A 3 mm braided fibre rope pulls up on each rear corner of a powered foot. This part ends the rope and lets it change direction as the foot tilts.

- Datum: the centre of a spherical bronze cup, 9.05 mm across, that opens downward. The rope leaves upward through its 7.5 mm throat.
- The part goes in from below and swivels up to 35° every way under load.
- Pull: up to 1,300 N. Keep the pressure on the bronze under 80 MPa.
- The fibre can't be crimped or knotted, and must not bear on a sharp edge.
- Room below the datum: 20 mm.
- Dry indoor use, with grease in the cup.
- 10 a year.

Since the fibre can't be crimped, its end is combed out and potted in epoxy inside a cone. The pull then wedges the plug tighter. The cone opens from 3.5 to 6 mm over 12 mm, four rope diameters. On its 180 mm² the bond carries 1,300 / 180 = 7.2 MPa. A sample still has to be pulled to its break.

Outside, a 9 mm ball bears on the ring between ball and throat, 19.4 mm², at 67 MPa. The shank's outside tapers with the cone, so the wall stays near 1 mm and the neck behind the ball is slim enough to swing. It ends 10 mm below the ball's centre at 8 mm across.

Where the rope comes out, a bell mouth of 4 mm radius replaces the edge. Every surface is round about one axis, so the part is turned from bar. Stainless 303 cuts cleanly and needs no plating inside a narrow cone.

CAD program (build123d, mm):

```python
"""Rope stop."""

import math
from build123d import *

STOP_BORE, STOP_TAPER, STOP_CONE_AT, STOP_BELL_R = 3.5, 6, 2, 4  # the cone's small end, its angle a side, its start ahead of the ball's centre, and the bell mouth in front of it
ROPE_STOP = (9, 8, 10)  # diameters of the ball and of the shank's end, and that end from the ball's centre


def stop_section(ball, shank_end, length):
    """The corners of a stop's wall: the lip, the neck behind the ball, the shank's end outside and inside, and the cone's small end."""
    slope, skin = math.tan(math.radians(STOP_TAPER)), Edge.make_circle(ball / 2)
    throat, wide = (STOP_BORE / 2, STOP_CONE_AT), (STOP_BORE / 2 + (STOP_CONE_AT + length) * slope, -length)
    end = (shank_end / 2, -length)
    bell = Edge.make_circle(STOP_BELL_R, Plane((throat[0] + STOP_BELL_R, throat[1], 0)), 90, 180)
    flank = Edge.make_line(end, (end[0] - length * slope, 0))
    lip, neck = (tuple(skin.find_intersection_points(line)[0])[:2] for line in (bell, flank))
    return lip, neck, end, wide, throat


def potted_stop(ball, shank_end, length):
    """From the ball's centre; the rope leaves upward, and the shank hangs down."""
    lip, neck, end, wide, throat = stop_section(ball, shank_end, length)
    with BuildPart() as stop:
        with BuildSketch(Plane.XZ):
            with BuildLine():
                RadiusArc(lip, neck, ball / 2)
                Polyline(neck, end, wide, throat)
                RadiusArc(throat, lip, STOP_BELL_R)
            make_face()
        revolve(axis=Axis.Z)
    return stop.part


result = potted_stop(*ROPE_STOP)
```
